Please design the fixed front segment of a floor robot's round top. Datum: the robot's axis on the deck's top face; x left, y rearward, z up.

With the lid it forms one disc, 238 mm across and 5.5 high, with a 0.8 seam at y -65. Outside radius 115 the deck lies 1 mm lower, as a groove.

The lid's two arms, 10 wide at x ±52.5, turn on 3.6 mm pins at y -77, z 0.5. The pins stick out 4 mm each side and lie in open saddles; your part keeps them there. People will lift the robot by the lid: 9.3 N an arm in a straight pull. Open 95 degrees, the arms stop against your part's underside at the seam, 11.6 behind the pins. Hung from the open lid's far edge, the robot's 18.6 N pulls along a line about 56 from the pins, so each arm presses your part up with 18.6 x 56 / 11.6 / 2 = 45 N.

Two half-elliptical buttons, 18 x 14.6, start at x ±5 on y -91. Their bar lies on the deck, 2.4 high, with 2 mm holes at (±20, -71), and needs holding.

The deck has cups 5.2 across and 4.9 deep, with 2.5 holes, at (±41.9, -68.6), (±63.1, -68.6) and (0, -109). We need 50,000 a year.

The panel must close the top, trap the lid's pins and clamp the button bar, with no screw in sight. It is white ABS, injection moulded in a straight pull.

A 2 mm plate carries a skirt that reaches into the deck's groove. Along the seam a 1.5 mm wall closes the hollow down to the deck. It is open about 12 mm at each arm, so a 10 mm arm passes with 1 mm each side.

Beside each arm stand two ribs with a round-topped notch, 3.8 wide, that caps the 3.6 mm pin with 0.1 mm of play. The ribs are 1.2 thick at the root: at 2.2 they would be thicker than the plate, and would leave sink marks on its white top. They cap each 4 mm pin from 2.5 to 3.7 mm out from the arm.

Five 4.4 mm bosses stand in the deck's cups and take 2.2 mm tapping screws from below. Four of them flank the arms, so a pull on the lid goes almost straight into screws.

With the lid fully open, each arm presses 45 N up on the plate's edge. Across the 12 mm opening that bends the plate with about 80 N mm; a strip 8 wide sees 15 MPa, and ABS yields near 40. The edge is 3.2 behind the screws, and the ribs bear on the deck 12.2 in front of them, so each screw pulls 45 x 15.4 / 12.2 / 2 = 28 N, which its thread in the boss holds with ease.

Two stepped pegs enter the button bar's holes, and their shoulders press it onto the deck. Round pegs, 2.8 across at the root, would leave sink marks too, so these are flat on two sides and 1.2 thick; their shoulders bear on the bar in front of each 2 mm hole and behind it. The button openings are 0.3 mm larger all round.

CAD program (build123d, mm):

```python
"""Front panel. Here z = 0 lies 72.5 below the deck's top face, which is at DECK_Z."""

import math
from functools import cache
from build123d import *

DRAFT, RIB_DRAFT = 1.0, 0.6
SMALL = dict(d=2.2, pilot=1.7, clear=2.5, boss=4.4)  # ST2.2 tapping screw
HEIGHT = 78
DECK_Z = 72.5
GROOVE_Z = 71.5
DISC_R, DISC_UNDER, DISC_PARTING = 119, 76, 76.4
SEAM_Y, SEAM_GAP = -65, 0.8
BUTTON_Y, BUTTON_GAP, BUTTON_SIZE = -91, 10, (18, 14.6)
LID_PIVOT = (-77, 73)
LID_ARM_X = 52.5
LID_PIN_R = 1.8
PANEL_SCREWS, PANEL_SEAT = [*((s * LID_ARM_X + u, -68.6) for s in (1, -1) for u in (-10.6, 10.6)), (0, -109)], 67.6
KEY_PEGS = [(-20, -71), (20, -71)]
KEY_LEAF_Z = (73.9, 74.9)
SIDES = (1, -1)


def rect(x0, x1, y0, y1, r=0.0, grow=0.0):
    with BuildSketch() as s:
        with Locations(((x0 + x1) / 2, (y0 + y1) / 2)):
            size = abs(x1 - x0) + 2 * grow, abs(y1 - y0) + 2 * grow
            RectangleRounded(*size, r + grow) if r else Rectangle(*size)
    return s.sketch


def outline(points, r=0.0, grow=0.0):
    """A closed outline. A point with a third value is the middle of an arc."""
    if sum(a[0] * b[1] - b[0] * a[1] for a, b in zip(points, points[1:] + points[:1])) < 0:
        points = points[::-1]
    runs = [run for run in zip(points, points[1:] + points[:1], points[2:] + points[:2]) if len(run[0]) == 2]
    face = Face(Wire([Edge.make_three_point_arc(a, b[:2], c) if len(b) == 3 else Edge.make_line(a, b) for a, b, c in runs]))
    with BuildSketch() as s:
        add(face)
        if grow:
            offset(amount=grow, kind=Kind.INTERSECTION)
        if r:
            fillet(s.vertices(), r)
    return s.sketch


def via(x, y):
    return x, y, "arc"


def prism(sketch, z0, z1, taper=DRAFT):
    """The sketch drawn from z0 to z1, narrowing toward z1."""
    face, way = sketch.face(), Vector(0, 0, abs(z1 - z0))
    solid = Solid.extrude_taper(face if face.normal_at().Z > 0 else -face, way, taper) if taper else Solid.extrude(face, way)
    return Pos(0, 0, z0) * (solid if (solid.center().Z > 0) == (z1 > z0) else solid.mirror(Plane.XY))


def pin(at, d, z0, z1, taper=0.0):
    """A round pin from z0 to z1, d across at z1, where it is thinnest."""
    root, base = d / 2 + abs(z1 - z0) * math.tan(math.radians(taper)), Plane((*at, z0), z_dir=(0, 0, z1 - z0))
    return Solid.make_cone(root, d / 2, abs(z1 - z0), base) if taper else Solid.make_cylinder(d / 2, abs(z1 - z0), base)


def turned(points, arc=360, bearing=0):
    """A section (radius, height) revolved about z; part of a turn lies evenly about a bearing."""
    return Rot(0, 0, bearing - 90 - arc / 2 if arc < 360 else bearing + 90) * Solid.revolve(Plane.XZ * outline(points).face(), arc, Axis.Z)


def across(points, x0, x1):
    """A section (y, z) drawn along x."""
    return Solid.extrude(Plane.YZ.offset(x0) * outline(points).face(), Vector(x1 - x0, 0, 0))


def pocket(sketch, z0, z1, taper=DRAFT):
    add(prism(sketch, z0, z1, taper), mode=Mode.SUBTRACT)


def cut(solids):
    add(solids, mode=Mode.SUBTRACT)


def bosses(points, d, z0, z1):
    add([pin(at, d, z0, z1, RIB_DRAFT) for at in points])


def pilots(points, d, z0, z1):
    """Holes for tapping screws from z0 to z1; they have draft, and are d across half way in."""
    return [pin(at, d - abs(z1 - z0) * math.tan(math.radians(RIB_DRAFT)), z0, z1, RIB_DRAFT) for at in points]


def top_disc():
    """The hollow disc that lid and front panel are both cut from."""
    r = DISC_R
    return turned([(0, DISC_UNDER), (r - 2, DISC_UNDER), (r - 1.8, GROOVE_Z), (r - 0.2, GROOVE_Z), (r, DISC_PARTING), via(r - 0.5, HEIGHT - 0.45), (r - 1.6, HEIGHT), (0, HEIGHT)])


def button_outline(side, grow=0.0):
    """Half an ellipse with rounded corners."""
    with BuildSketch() as s:
        with Locations((side * BUTTON_GAP / 2, BUTTON_Y)):
            Ellipse(BUTTON_SIZE[0] + grow, BUTTON_SIZE[1] / 2 + grow)
        add(rect(side * (BUTTON_GAP / 2 - grow), side * 40, BUTTON_Y - 20, BUTTON_Y + 20), mode=Mode.INTERSECT)
        fillet([v for v in s.vertices() if abs(v.X) < BUTTON_GAP], max(1 + grow, 0.4))
    return s.sketch


@cache
def make_front_panel():
    (y, z), edge, r = LID_PIVOT, SEAM_Y - SEAM_GAP / 2, LID_PIN_R + 0.1
    with BuildPart() as p:
        add(top_disc())
        add(prism(rect(-98.5, 98.5, edge - 1.5, edge + 2), DISC_UNDER + 0.1, DECK_Z) & pin((0, 0), 2 * DISC_R - 2, 70, 80))
        cut(across([(edge - 0.1, 70), (130, 70), (130, 80), (edge, 80), (edge, DISC_UNDER)], -130, 130))
        for x in (s * LID_ARM_X for s in SIDES):  # ways for the lid's arms, and caps over their pins
            pocket(rect(x - 6, x + 6, edge - 3, edge + 1), 70, DISC_UNDER)
            # 1.2 thick, as thicker ribs would leave sink marks on the plate
            add([prism(rect(x + u - 0.6, x + u + 0.6, y - 3.8, edge - 0.5), DISC_UNDER, DECK_Z) for u in (-8.1, 8.1)])
            cut(across([(y - r - 0.05, 70), (y + r + 0.05, 70), (y + r, z), via(y, z + r), (y - r, z)], x - 10, x + 10))
        bosses(PANEL_SCREWS, SMALL["boss"], DISC_UNDER, PANEL_SEAT)
        cut(pilots(PANEL_SCREWS, SMALL["pilot"], PANEL_SEAT, DISC_UNDER))
        for at in KEY_PEGS:  # stepped pegs, flat on two sides for the same reason
            flats = Pos(*at) * prism(rect(-0.6, 0.6, -2, 2), DISC_UNDER, DECK_Z, RIB_DRAFT)
            add(flats & (pin(at, 2.8, DISC_UNDER, KEY_LEAF_Z[1], RIB_DRAFT) + pin(at, 1.8, DISC_UNDER, DECK_Z + 0.2, RIB_DRAFT)))
        for side in SIDES:
            pocket(button_outline(side, 0.3), 80, 70, 0)
    return p.part


result = make_front_panel()
```
